The arm of a folding toy quadcopter is a channel, open below. This cover closes it from the hinge to the motor's tail and forms the arm's lower hinge bearing.

Measured in mm from the hinge axis, with x along the arm and z = 0 at the arm's underside:

- The channel is 10.5 wide about y = 6.5, with 1.1 walls. Its open edge lies at z = 1.1, and rises between x = 19.9 and 23.4 to z = 3.8 at the hinge end. There it ends in a round root of radius 5.2, with a hollow of radius 3.66 at its mouth, which narrows to 3.64 at z = 5.5.
- The arm's screw bosses end at (38, 6.5), z = 2.6, and (16.5, 6.5), z = 5. Screws: 1.4 mm.
- The hinge peg is 3.5 diameter, from z = 2.7 to 5.8 with its top 0.3 chamfered, and loads the bearing sideways with 44 N in a hard landing.
- The motor, 8 diameter with its axis at z = 5.85, begins at x = 47.
- The next cover begins at x = 49.3.

Two per aircraft, 600,000 a year.

The main job is the bearing, and the rest is a lid. Both come as one ABS moulding, 1.1 mm thick, that follows the channel's outline and its step.

The peg turns in a boss 3.1 mm high with a 3.7 mm bore. The peg's chamfer and the bore's lead-in leave 2.6 mm of contact. Pressure is 44 / (3.5 x 2.6) = 4.8 MPa, low for a joint turned by hand. The boss is 7.1 mm outside, so it fills the root's 7.3 mm hollow. A side load therefore passes straight into the arm's wall, with about 0.1 mm of play.

The screw at x = 16.5 ties the bearing to the arm close to the hinge, and the one at x = 38 holds the long end. Both heads sit in 3.1 mm wells, level with the surface to within 0.1 mm or below it. Two low lips locate the cover between the channel's walls. A small curved rib at x = 48.2 lies under the motor's tail.

The part in CadQuery (millimetres):

```python
"""Arm cover B."""

import math
import cadquery as cq

CLEAR = 1.6
WELL_D = 3.1
TOWER_D = 5.2
SEAT = 1.2
REACH, CRANK = 72.5, 6.5
ARM_W = 10.5
ARM_WALL = 1.1
NECK_LOW = 2.7
RAMP = (19.5, 23)
KNEE_OUT, KNEE_IN = 11, 16
ROOT_R = 5.2
PIVOT_D = 3.5
HINGE_PLAY = 0.2
PIVOT_H, PIVOT_BOSS_D = 3.1, 7.1  # the lower bearing, a boss of the cover that fills the arm's root
ARM_SCREW_X, ARM_SCREW_Z, COVER_END = 38, 2.6, 49.3
NECK_SCREW_X, NECK_SCREW_Z = 16.5, 5
POD_SPLIT = 3.4
MOTOR_D = 8
MOTOR_Z = 5.85
SADDLES = (-14.3, -24.3)

KNEES = (KNEE_OUT, CRANK + ARM_W / 2), (KNEE_IN, CRANK - ARM_W / 2)


def polar(r, angle):
    return r * math.cos(angle), r * math.sin(angle)


def post(x, y, z0, z1, d, draft=0.6):
    """A round boss or core pin that stands on z0 and is d across at its free end z1."""
    foot = d / 2 + (z1 - z0) * math.tan(math.radians(draft))
    return cq.Workplane(obj=cq.Solid.makeCone(foot, d / 2, z1 - z0, cq.Vector(x, y, z0)))


def tangent_angle(point, side):
    """Where on the arm's round root a line from the point touches it."""
    x, y = point
    return math.atan2(y, x) + side * math.acos(ROOT_R / math.hypot(x, y))


def arm_plan(wall, end):
    """The cranked outline of an arm, moved inward by wall; its root is a circle that both sides touch."""
    r = ROOT_R - wall
    a, b = tangent_angle(KNEES[0], 1), tangent_angle(KNEES[1], -1)
    high, low = KNEES[0][1] - wall, KNEES[1][1] + wall
    return (
        cq.Workplane("XY", origin=(0, 0, -1))
        .moveTo(end - wall, low)
        .lineTo(end - wall, high)
        .lineTo((r - high * math.sin(a)) / math.cos(a), high)
        .lineTo(*polar(r, a))
        .threePointArc(polar(r, (a + b) / 2 + math.pi), polar(r, b))
        .lineTo((r - low * math.sin(b)) / math.cos(b), low)
        .close()
    )


def arm_sole(wall=0.0):
    """The side view of an arm's underside."""
    return [(-10, NECK_LOW + wall), (RAMP[0] + wall / 3, NECK_LOW + wall), (RAMP[1] + wall / 3, wall), (REACH, wall)]


def saddle(x):
    """The rib of the arm cover, under the motor's tail."""
    plane = cq.Workplane("YZ", origin=(REACH + x, CRANK, 0))
    z0, z1 = ARM_WALL - 0.2, POD_SPLIT - 0.4
    motor_can = plane.center(0, MOTOR_Z).circle(MOTOR_D / 2 - 0.01).extrude(1, both=True)
    return plane.center(0, (z0 + z1) / 2).rect(6, z1 - z0).extrude(0.65, both=True).cut(motor_can)


def cover_lips(x0, x1, y=0):
    """Two lips that locate a cover between the arm's walls."""
    middle = ARM_W / 2 - ARM_WALL - 0.1 - 1.1 / 2
    return (
        cq.Workplane("XY", origin=(x0, y, ARM_WALL - 0.2))
        .pushPoints([(0, middle), (0, -middle)])
        .box(x1 - x0, 1.1, 1.1, centered=(False, True, False))
    )


side_view = (
    cq.Workplane("XZ", origin=(0, -10, 0))
    .polyline(arm_sole() + arm_sole(ARM_WALL)[::-1])
    .close()
    .extrude(-30)
)
cover = arm_plan(0.03, COVER_END - 0.05).extrude(6).intersect(side_view)
cover = cover.union(cover_lips(RAMP[1] + 2, ARM_SCREW_X - 4, CRANK))
cover = cover.union(saddle(SADDLES[1]))

for x, sole, face in ((ARM_SCREW_X, 0, ARM_SCREW_Z), (NECK_SCREW_X, NECK_LOW, NECK_SCREW_Z)):
    clearance = cq.Workplane("XY", origin=(x, CRANK, sole)).circle(CLEAR / 2).extrude(face + 1 - sole)
    cover = (
        cover.union(post(x, CRANK, sole + ARM_WALL - 0.2, face, TOWER_D))
        .cut(post(x, CRANK, sole - 1, face - SEAT, WELL_D))
        .cut(clearance)
    )

# The lower bearing
top, bore = NECK_LOW + PIVOT_H, PIVOT_D + HINGE_PLAY
boss_foot = NECK_LOW + ARM_WALL - 0.2
boss = (
    cq.Workplane("XY", origin=(0, 0, boss_foot))
    .circle(PIVOT_BOSS_D / 2)
    .extrude(top - boss_foot)
    .faces(">Z")
    .edges()
    .chamfer(0.3)
)
cover = (
    cover.union(boss)
    .cut(cq.Workplane("XY").circle(bore / 2).extrude(top))
    .cut(post(0, 0, NECK_LOW, NECK_LOW + 0.2, bore, 45))
)

result = cover
```
